Seal a plastic encoder cover against the flat rear face of a motor. The cover's rim is a cross: a 45 mm square with 5 mm corner radii, and on each side an arm 24 mm wide, 60 mm from tip to tip. The rim is 2 mm thick. Feet on the cover touch the metal and hold a gap of 0.8 mm all round; they and the four screws lie outside the cross.

Inside, centred on the motor's axis, stands an encoder carrier 43 mm across, which rests on the bare metal. Dust and splashes must stay out, and traces of oil or grease may reach the seal. The cover comes off for service now and then. 2,000 a year.

A flat gasket 1 mm thick in the 0.8 mm gap is squeezed by 20 per cent, and the feet keep that the same however hard the screws are tightened. NBR stands oil and grease.

The outside follows the cover's cross exactly. As feet and screws lie beyond it, no screw holes are needed.

Inside, a narrow strip that followed the 2 mm rim would be limp and hard to lay. A plain round hole of 44 mm leaves a broad, stable piece instead. It clears the carrier by 0.5 mm all round, which also centres the gasket while the cover goes on. The rim's innermost corners lie about 23.1 mm from the axis, outside the hole's 22 mm, so the rim rests on rubber everywhere. At its narrowest the gasket is about 3.9 mm wide.

It is cut from sheet in one stroke of a die.

CAD program (FreeCAD, mm):

```python
"""Cover gasket."""

import FreeCAD as App
import Part
from FreeCAD import Vector

MOTOR = 60
RELIEF_R = 5
COVER_CORE = 45
COVER_ARM = 24
GASKET_T = 1
GASKET_BORE = 44


def upright_edges(shape):
    return [e for e in shape.Edges if e.BoundBox.ZLength > GASKET_T / 2]


def rounded_plate(length, width, radius):
    plate = Part.makeBox(length, width, GASKET_T, Vector(-length / 2, -width / 2, 0))
    return plate.makeFillet(radius, upright_edges(plate))


def cover_outline():
    core = rounded_plate(COVER_CORE, COVER_CORE, RELIEF_R)
    arms = [rounded_plate(MOTOR, COVER_ARM, 1.5), rounded_plate(COVER_ARM, MOTOR, 1.5)]
    outline = core.multiFuse(arms).removeSplitter().Solids[0]
    corners = [
        e for e in upright_edges(outline)
        if abs(abs(e.CenterOfMass.x) + abs(e.CenterOfMass.y) - (COVER_CORE + COVER_ARM) / 2) < 0.01
    ]
    return outline.makeFillet(1, corners)


gasket = cover_outline().cut(Part.makeCylinder(GASKET_BORE / 2, GASKET_T))

result = gasket
Part.show(result)
```
